- A trailing squeegee hangs on two forks, each straddling a plate of the robot's frame. This part is the journal on which a fork swings, and a second one in each fork is the stop that limits the swing.
- Frame plate: 8 mm thick, with plastic bushes of 10 mm bore whose flanges make it 10 mm over all. The stop's curved slot is 10.4 mm wide.
- Fork: two 3 mm aluminium cheeks with 6.3 mm holes, drawn together by an M6 screw and lock nut.
- Motion: -3 to +10 degrees, floating freely on the squeegee's own weight.
- Load: up to 440 N on a pivot if the blade snags.
- Always wet, sometimes gritty.
- Yearly need: 240.

The screw has to be tight while the fork stays free. So the sleeve is longer than the plate with its flanges, 10.4 against 10 mm. The cheeks clamp on the sleeve and leave 0.4 mm of side play.

Outside it is 9.95 mm, which runs freely in the 10 mm bushes and also fits the stop's slot, so one part does both jobs. A snag gives 440 / (10 x 10) = 4.4 MPa on the bushes, which is light. The 6.2 mm bore keeps the M6 screw close to the middle and leaves a wall of 1.9 mm. With about 6 kN of screw tension the chamfered ends see some 155 MPa.

Stainless 303 suits the constant water and turns cleanly from bar in one chucking. The outside edges have 0.3 mm chamfers, so they enter the plastic bushes without shaving them.

The model, in build123d:

```python
"""Pivot sleeve."""

from build123d import *

SLEEVE_BORE = 6.2
PIVOT_D = 9.95
CLEVIS_GAP = 10.4


def section(*corners):
    """Half the section of a round piece about z, through corners (diameter, z) or (diameter, z, chamfer)."""
    with BuildSketch(Plane.XZ) as face:
        Polygon(*[(c[0] / 2, c[1]) for c in corners], align=None)
        for d, z, size in (c for c in corners if len(c) == 3):
            chamfer(face.vertices().sort_by_distance((d / 2, z, 0))[0], size)
    return face.sketch


with BuildPart() as sleeve:
    revolve(section((SLEEVE_BORE, 0), (PIVOT_D, 0, 0.3), (PIVOT_D, CLEVIS_GAP, 0.3), (SLEEVE_BORE, CLEVIS_GAP)), Axis.Z)

result = sleeve.part
```
